Shaft for a servo motor, 0.76 N m peak, 5000 rpm. Positions are in mm from the mounting face, plus toward the tip. The tip, at +25, is 8 h6 with a keyway 3 x 1.8 x 16; a coupling there brings 76 N radially at +20 and 39 N axially. A seal lip for 9 mm runs near +0.5. Bearings: 9 x 24 x 7 from −2.2 to −9.2, and 6 x 19 x 6 from −87.3 to −93.3, whose inner ring needs a shoulder at least 8 across. A rotor core, 10 mm bore, sits from −12.5 to −41.5. A brake hub, 8.5 mm bore, sits from −50.1 to −59.1 and brings 0.51 N m through a 2 x 2 x 8 key. Behind it a fixed brake magnet with a 9.2 mm bore surrounds the shaft. An encoder hub is screwed to the rear end and clamps the rear bearing's inner ring through a 0.3 mm shim; its 6 mm bore is 4.1 mm deep, from −93.6 to −97.7. 20,000 a year.

Bending peaks at the front bearing: 76 N x 25.7 mm = 1950 N mm, which is 27 MPa in a 9 mm section. C45 carries that easily and can be induction-hardened under the seal lip. The shaft is turned from bar, and its seats are ground between centres.

A 12 mm collar from −9.2 to −12.5 stops the front bearing on one side and the rotor core on the other. Behind it the diameters only fall: 10.02 for the pressed core, 9.7, 8.47 for the bonded hub, 8.4 and 6. So everything behind the collar goes on from the rear and passes freely until its own seat.

The 8.4 mm tail runs 0.4 mm clear inside the brake magnet and ends in the 8 mm flat that the rear bearing needs. The shaft ends at −97.3 with an M2 thread 5 mm deep for the encoder hub. In front, the step from 8 to 9 mm lies at +5.6, so the keyed end passes the seal lip without touching it.

The model, in CadQuery:

```python
"""Shaft, built along z from the mounting face, plus toward the tip; x in the names and comments means this position."""

import math
import cadquery as cq

FLANGE_T = 7
FRAME_L = 37.5
X_FRAME = -FLANGE_T
X_HOUSING = X_FRAME - FRAME_L
LEAD_IN = 0.3
PRESS = 0.02  # interference of the rotor core
BOND = 0.06  # twice the play of the bonded hub seat
M2 = 2
FRONT_BEARING = (9, 24, 7)  # 609: bore, outside, width
X_WASHER = -1
WASHER_H = 1.2
X_FRONT_BEARING = X_WASHER - WASHER_H
MAGNET_ROWS = 2
MAGNET_L = 14
X_ROTOR, ROTOR_L = -13.5, MAGNET_ROWS * MAGNET_L
CORE_BORE = 10
CORE_COLLAR_T = 1
HOUSING_DEEP = 43
X_WALL = X_HOUSING - HOUSING_DEEP
REAR_BEARING = (6, 19, 6)  # 626
REAR_ABUTMENT_D = 8  # the flat of the shaft's shoulder stands clear of the 626's corner radius
BEARING_PROUD = 0.2
X_REAR_BEARING = X_WALL + BEARING_PROUD
X_SHOULDER = X_REAR_BEARING - REAR_BEARING[2]
YOKE_L = 25
BRAKE_GAP = 0.12
PLATE_T = 2.5
HUB_L = 9
HUB_BORE = 8.5
HUB_CLEAR = 0.6
HUB_SEAT_D = HUB_BORE - BOND / 2  # keyed and bonded: a press would split the sintered hub at its keyway
KEY_W = 2
KEY_L = 8
KEY_SUNK = 1.2
X_POLE = X_REAR_BEARING + YOKE_L
X_ARMATURE = X_POLE + BRAKE_GAP
X_DISC = X_ARMATURE + PLATE_T
X_HUB = X_DISC + HUB_CLEAR
SHIM_T = 0.3
X_ENCODER_HUB = X_SHOULDER - SHIM_T
HUB_SEAT_L = 4.1
SHAFT_D, SHAFT_OUT, X_SEAL_STEP = 8, 25, 5.6
KEYWAY_W, KEYWAY_DEEP, KEYWAY_L = 3, 1.8, 16
TIP_GROOVE_D, TIP_GROOVE_W, TIP_LAND, TIP_CHAMFER = 7.3, 0.8, 1.3, 0.4
CENTRE_D, CENTRE_PILOT, CENTRE_DEEP = 2.8, 1.6, 3
SHAFT_COLLAR_D, SHAFT_WAIST_D, SHAFT_TAIL_D = 12, 9.7, 8.4
X_COLLAR = X_FRONT_BEARING - FRONT_BEARING[2]
X_CORE = X_ROTOR + CORE_COLLAR_T
X_SHAFT_END = X_ENCODER_HUB - HUB_SEAT_L + 0.4
END_TAP_DEEP = 5


def tan(degrees):
    return math.tan(math.radians(degrees))


def shaft_steps():
    """Each diameter with the x at which it ends, from the tip to the encoder."""
    return [(SHAFT_D, X_SEAL_STEP), (FRONT_BEARING[0], X_COLLAR), (SHAFT_COLLAR_D, X_CORE), (CORE_BORE + PRESS, X_ROTOR - ROTOR_L),
            (SHAFT_WAIST_D, X_HUB + HUB_L), (HUB_SEAT_D, X_HUB), (SHAFT_TAIL_D, X_REAR_BEARING), (REAR_BEARING[0], X_SHAFT_END)]


def shaft_profile():
    """(radius, x) along the shaft, with a lead-in wherever something is pushed on."""
    radii = [(d / 2, x) for d, x in shaft_steps()]
    points = [(radii[0][0] - TIP_CHAMFER, SHAFT_OUT), (radii[0][0], SHAFT_OUT - TIP_CHAMFER)]
    for (r, x), (after, _) in zip(radii, radii[1:] + [(0, 0)]):
        if after > r:
            points += [(r, x), (after - LEAD_IN, x), (after, x - LEAD_IN)]
        elif r - after < LEAD_IN:
            points += [(r, x + 2 * LEAD_IN), (after, x)]
        else:
            flat = REAR_ABUTMENT_D / 2 if x == X_REAR_BEARING else r - LEAD_IN
            points += [(r, x + LEAD_IN), (flat, x), (after, x)]
    return points


cone = (CENTRE_D - CENTRE_PILOT) / 2 / tan(30)
shaft = (
    cq.Workplane("XZ")
    .polyline([(0, SHAFT_OUT - CENTRE_DEEP), (CENTRE_PILOT / 2, SHAFT_OUT - CENTRE_DEEP), (CENTRE_PILOT / 2, SHAFT_OUT - cone),
               (CENTRE_D / 2, SHAFT_OUT), *shaft_profile()])
    .close()
    .revolve(360, (0, 0), (0, 1))
)
tip_groove = (
    cq.Workplane("XY")
    .workplane(offset=SHAFT_OUT - TIP_LAND)
    .circle(SHAFT_D)
    .circle(TIP_GROOVE_D / 2)
    .extrude(-TIP_GROOVE_W)
)
keyway = (
    cq.Workplane("YZ")
    .workplane(offset=SHAFT_D / 2 - KEYWAY_DEEP)
    .center(0, SHAFT_OUT)
    .slot2D(2 * KEYWAY_L, KEYWAY_W, 90)
    .extrude(SHAFT_D)
)
hub_keyway = (
    cq.Workplane("YZ")
    .workplane(offset=HUB_BORE / 2 - KEY_SUNK)
    .center(0, X_HUB + HUB_L / 2)
    .slot2D(KEY_L, KEY_W, 90)  # for the brake hub
    .extrude(SHAFT_D)
)
end_tap = cq.Workplane("XY").workplane(offset=X_SHAFT_END).circle(M2 / 2).extrude(END_TAP_DEEP)
end_centre = cq.Solid.makeCone(CENTRE_D / 2, CENTRE_PILOT / 2, cone, cq.Vector(0, 0, X_SHAFT_END), cq.Vector(0, 0, 1))

result = shaft.cut(tip_groove).cut(keyway).cut(hub_keyway).cut(end_tap).cut(end_centre)
```
